This plate closes the front housing from below and carries the gear that catches a dropped pod. It travels over open tool ports, so no chip or screw may drop out of its fixing holes.

x runs outward from the bay wall, y across from the middle, and the underside is z 0. Two side frames, 10 mm thick, stand on it at y ±211, up to x 105, with M3 threads from below at x 22 and 62. A plastic cap wraps round outside from x 65, and a sheet cover comes down beside the floor up to there. Both must seat on the frames' outer faces, not on the floor; the cap's inside corners are 6 mm.

On top, at z 8:
- guide rails at y 67 and −137, with M3 holes at x 14, 39 and 89
- a motor bridge's feet at x 63, y 97 and −167
- an arm bracket, M3 at x 41 and 60, y −179.5
- sensors at y 98, x 11 and 97, each with an M3 screw at y 101 and a peg at y 94
- a cable tie mount, M3 at x 45, y 124
- a look-down sensor, 56 × 58, through the floor at x 52, y 165, with M3 screws at x 18 and 86.

Let air in. A caught pod puts 220 N on the rails. Clean room; 300 a year.

I cut this from 8 mm 6061-T6 plate at its own thickness, so only the outline, openings and holes are machined, and then anodise it.

The threads set the thickness. The gear on top is held by M3 screws in blind holes, so nothing drops out of them. The deepest, for the rails, is drilled 6.5 mm at full diameter and leaves 1.5 mm closed, or 0.75 mm under the drill's point. A caught pod bends the plate with some 12 N m at the vent: 22 MPa on the 52 mm left.

The plate is 105 × 431.4 mm. That keeps it 0.3 mm inside the frames' outer faces on each side, so cap and cover seat on the frames. Its outer corners have the cap's 6 mm radius.

Four countersunk screws go up into the side frames and end flush underneath. If they shook loose they would drop straight on a port, and the M3 screws on top could follow through the vent or a notch, so all of them go in with medium thread locker. The sensor's opening is 58 × 60 mm, 1 mm clear all round. A 53 × 15 mm slot lets air in, and the outer edge has two notches.

CAD program (CadQuery, mm):

```python
"""Front floor."""

import cadquery as cq

SIDE = 218
FLOOR_T = 8
SHEET = 2
FRAME_T = 10
FRAME_END = 105
FRAME_Y = SIDE - SHEET - FRAME_T / 2
LOOK_DOWN_AT = (52, 165)
FLOOR_R = 6
FLOOR_PLAY = 0.3  # to each side of a floor, inside its cap and cover, which seat on the side frames
FLOOR_HALF = SIDE - SHEET - FLOOR_PLAY
CATCH_Y = 35
CATCH_CRANK, YOKE_X, CATCH_RAIL_Y = 40, 23, 102
CRANK_X = YOKE_X + CATCH_CRANK
GUARD_X = 19
GUARD_Y = -197  # the arm on this bracket stands 3 off the pod's door
GUARD_BRACKET = (4, 11)
SCREW = 3
PITCH = 0.5
CLEAR = 3.4
GUIDE_PITCH = 25


def pm(v):
    return -v, v


def grid(xs, ys):
    """Every point with one of the given x and y."""
    return [(x, y) for x in xs for y in ys]


def block(x, y, r):
    """A pocket through the floor between limits, with its upright corners rounded."""
    return (
        cq.Workplane("XY", origin=(x[0], y[0], 0))
        .box(x[1] - x[0], y[1] - y[0], FLOOR_T, centered=False)
        .edges("|Z")
        .fillet(r)
    )


def tapped(floor, points, reach):
    """Threads at the major diameter; a blind one runs 2 pitches past the screw, and its drill 2 pitches more."""
    depth = reach + 2 * PITCH
    for diameter, end in ((SCREW, depth), (SCREW - PITCH, depth + 2 * PITCH)):
        floor = (
            floor.faces(">Z")
            .workplane(origin=(0, 0, FLOOR_T))
            .pushPoints(points)
            .hole(diameter, end)
        )
    return floor


RAIL_HOLES = [CRANK_X + 1 + GUIDE_PITCH * k for k in (-2, -1, 1)]
CATCH_RAIL_SCREWS = grid(RAIL_HOLES, [y - CATCH_Y for y in pm(CATCH_RAIL_Y)])
BRIDGE_SCREWS = grid([CRANK_X], [y - CATCH_Y for y in pm(132)])
TIE_SCREWS = [(45, CATCH_RAIL_Y + 57 - CATCH_Y)]
GUARD_FOOT_SCREWS = grid((GUARD_X + 22, GUARD_X + 41), [GUARD_Y + GUARD_BRACKET[1] + 6.5])
CATCH_SENSORS = (YOKE_X - 12, FRAME_END - 8)  # out and withdrawn
SENSOR_Y = CATCH_RAIL_Y + 31 - CATCH_Y
SENSOR_SCREWS = grid(CATCH_SENSORS, [SENSOR_Y + 3])
SENSOR_PEGS = grid(CATCH_SENSORS, [SENSOR_Y - 4])
LOOK_DOWN_SCREWS = [(LOOK_DOWN_AT[0] + x, LOOK_DOWN_AT[1]) for x in pm(34)]

floor = (
    cq.Workplane("XY")
    .box(FRAME_END, 2 * FLOOR_HALF, FLOOR_T, centered=(False, True, False))
    .edges("|Z and >X")
    .fillet(FLOOR_R)
)

# countersunk from below, into the side frames
floor = (
    floor.faces("<Z")
    .workplane(origin=(0, 0, 0))
    .pushPoints(grid((22, 62), pm(FRAME_Y)))
    .cskHole(CLEAR, 2 * 1.12 * SCREW, 90)
)

# Its threads are blind, so that nothing drops on the ports.
floor = tapped(floor, CATCH_RAIL_SCREWS, 4.5)
floor = tapped(
    floor,
    BRIDGE_SCREWS + TIE_SCREWS + GUARD_FOOT_SCREWS + SENSOR_SCREWS + LOOK_DOWN_SCREWS,
    4,
)

# a hole for the peg that keeps each sensor from turning
floor = (
    floor.faces(">Z")
    .workplane(origin=(0, 0, FLOOR_T))
    .pushPoints(SENSOR_PEGS)
    .hole(2.5, 3)
)

look_x, look_y = LOOK_DOWN_AT
floor = (
    floor.cut(block((look_x - 29, look_x + 29), (look_y - 30, look_y + 30), 6))
    .cut(block((19, 72), (77, 92), 4))  # vents
    .cut(block((84, FRAME_END + 5), (-192, -151), 4))
    .cut(block((FRAME_END - 4, FRAME_END + 5), (-70, 44), 3.5))
)

result = floor
```
